A cart's swinging bumper hangs from two short hinge pins, one near each end, and must come off for repair with simple tools. At each hinge a fixed bracket and a hanger, both 6.35 mm thick with 10.2 mm holes, lie side by side with 0.75 mm between them. A push on the bumper's end loads one pin across with about 1.6 kN, and the bumper swings through more than half a turn when it is parked. It works indoors, and 40 pins a year are needed.

The holes set the diameter at 10 mm, with 0.2 mm of play. I saw the pin from bright C45 bar, whose drawn surface is good enough for a slow hinge.

The two plates and their gap take 13.45 mm. The clips are set 14.2 mm apart, which leaves 0.75 mm so that paint or a slightly tilted plate does not bind the hinge.

Each end has a groove 8 mm in diameter and 1.1 mm wide for a standard E-clip, with 2.5 mm of pin beyond it. That makes 21.4 mm in all. With a clip at both ends the pin needs no head, and can be pushed out either way.

The plates load it in single shear. 1.6 kN over the 7.1 mm between their middles bends it with at most 116 MPa; the shear is 20 MPa. The grooves lie outside the plates, where there is no bending. Chamfers of 0.5 mm help it into the holes.

The part in CadQuery (millimetres):

```python
"""Bumper pin."""

import cadquery as cq

T6 = 6.35
LEAD_IN = 0.5
WELD_PLAY = 0.75  # side play beside each welded lug
SMALL_PIN_D = 10
CLIP_GROOVE_D = 8
CLIP_GROOVE_W = 1.1
CLIP_END = 2.5
GRIP = {"Bumper pin": 2 * T6 + 2 * WELD_PLAY}


def make_small_pin(name):
    """Bright bar with a clip groove at each end."""
    half = GRIP[name] / 2
    pin = (
        cq.Workplane("XY")
        .circle(SMALL_PIN_D / 2)
        .extrude(half + CLIP_GROOVE_W + CLIP_END, both=True)
        .faces("<Z or >Z")
        .edges()
        .chamfer(LEAD_IN)
    )
    for z in (half, -half - CLIP_GROOVE_W):
        groove = (
            cq.Workplane("XY", origin=(0, 0, z))
            .circle(SMALL_PIN_D)
            .circle(CLIP_GROOVE_D / 2)
            .extrude(CLIP_GROOVE_W)
        )
        pin = pin.cut(groove)
    return pin


result = make_small_pin("Bumper pin")
```
